- Two like housings stand side by side on a rail. This part keeps them from coming apart, and is pushed in from the back by hand.
- Datum: the plane where the housings meet, and the floor of their back; mm.
- Each housing has a slot 2.8 high, from 2.0 to 3.9 out from the plane.
- Inside each slot a ledge faces outwards, 2.0 from the plane. It ends 7.2 deep, and behind it there is free space.
- The part may stand up to 2 above the floor.
- Pegs already align the housings, so it only has to hold them together.
- It is fitted once and need not come out again. Indoor use.
- Make 400,000 a year.

A U-shaped clip in acetal does this in one push, without a tool. Its two legs grip the ledges from outside, 4.0 mm apart.

Each leg is 0.9 mm thick and ends in a barb that points inwards by 0.7 mm. On the way in the legs spread by that much. Their outer faces then reach 3.6 mm from the plane, inside the slot's 3.9 mm. The strain is about 3 x 0.9 x 0.7 / (2 x 7.4²) = 1.7%, which acetal takes for a single fitting.

The barbs catch 7.4 mm deep, leaving 0.2 mm of play behind the ledges. Their sloping tips start the spreading. The bridge is 1.3 mm thick, and the clip is 2.6 mm high to slide in the 2.8 mm slots. The whole shape is one flat profile, so a plain two-plate mould makes it.

The part in CadQuery (millimetres):

```python
"""Pole clip."""

import cadquery as cq

WALL = 1.3
CLIP_GRIP, CLIP_LEG, CLIP_T, CLIP_HEIGHT, BARB = 2, 7.2, 0.9, 2.6, 0.7

outer, barb = CLIP_GRIP + CLIP_T, -CLIP_LEG - 0.2
leg = [(CLIP_GRIP, 0), (CLIP_GRIP, barb), (CLIP_GRIP - BARB, barb), (CLIP_GRIP - BARB, barb - 0.4),
       (outer - 0.6, barb - 2.3), (outer, barb - 2.3), (outer, WALL)]

result = (
    cq.Workplane("XY")
    .polyline(leg + [(-x, y) for x, y in reversed(leg)])
    .close()
    .extrude(CLIP_HEIGHT / 2, both=True)
    .edges("|Z and >Y")
    .fillet(0.8)
)
```
